Under each hip of a walking robot, the turning leg needs a lower pivot point in line with the servo above. This part is the leg's half of it. Datum: the underside of a 2 mm bracket web, which has a 10.03 mm centre hole and four 2.7 mm holes on a 22 mm circle at 45°. The screws come from above, M2.5 × 5.

A servo case lies 6.5 mm above the datum. The fixed belly plate is 5 mm below it and must not be touched. A steel pin, 5.97 mm across, comes up out of that plate's bush; its flat end must stop 0.5 mm below the datum, and an M3 screw through it reaches 5 mm further. The screw pulls with 1,500 N.

The side load at the bush is about 110 N, over 90° of swing each way. Twelve a year.

Everything here is round and has to share one axis, so it is turned from 6061 bar, with the bore and pilot concentric.

The hub is 28 mm across and 4 mm thick, which leaves 1 mm to the belly plate. A 10 mm pilot centres it in the web. The pilot is 5.5 mm high, 1 mm short of the servo, and its height has a second use: with the 0.5 mm floor under it, it gives 6 mm of M3 thread for the screw's 5 mm.

A flat-bottomed 6 mm bore, 3.5 mm deep, takes the pin. The pin's end face bears on that floor, and the bore's wall takes the side load. Four M2.5 threads match the web. They go right through the hub, and the 3 mm of screw below the web ends inside its 4 mm.

The part in CadQuery (millimetres):

```python
"""Yaw pivot."""

import math
import cadquery as cq

DISC_D = 28
DISC_CIRCLE = 22  # four M2.5 threads, to match the web
PILOT_D = 10
LEAD_IN = 0.3
PIVOT_T, PIVOT_PILOT = 4, 5.5  # hub under the roll servo
PIVOT_BORE, PIVOT_DEEP = 6, 3.5  # the pin's whole end bears on this bore's flat floor


def on_disc(*angles):
    return [(DISC_CIRCLE / 2 * math.cos(math.radians(a)), DISC_CIRCLE / 2 * math.sin(math.radians(a))) for a in angles]


WEB_HOLES = on_disc(45, 135, 225, 315)

pivot = (
    cq.Workplane("XY")
    .circle(DISC_D / 2)
    .extrude(-PIVOT_T)
    .faces(">Z")
    .workplane()
    .circle(PILOT_D / 2)
    .extrude(PIVOT_PILOT)
    .faces("<Z")
    .workplane()
    .hole(PIVOT_BORE, PIVOT_DEEP)
    .faces("<Z or >Z")
    .edges()
    .chamfer(LEAD_IN)
    .faces(">Z")
    .workplane()
    .hole(3)
    .pushPoints(WEB_HOLES)
    .hole(2.5)
)

result = pivot
```
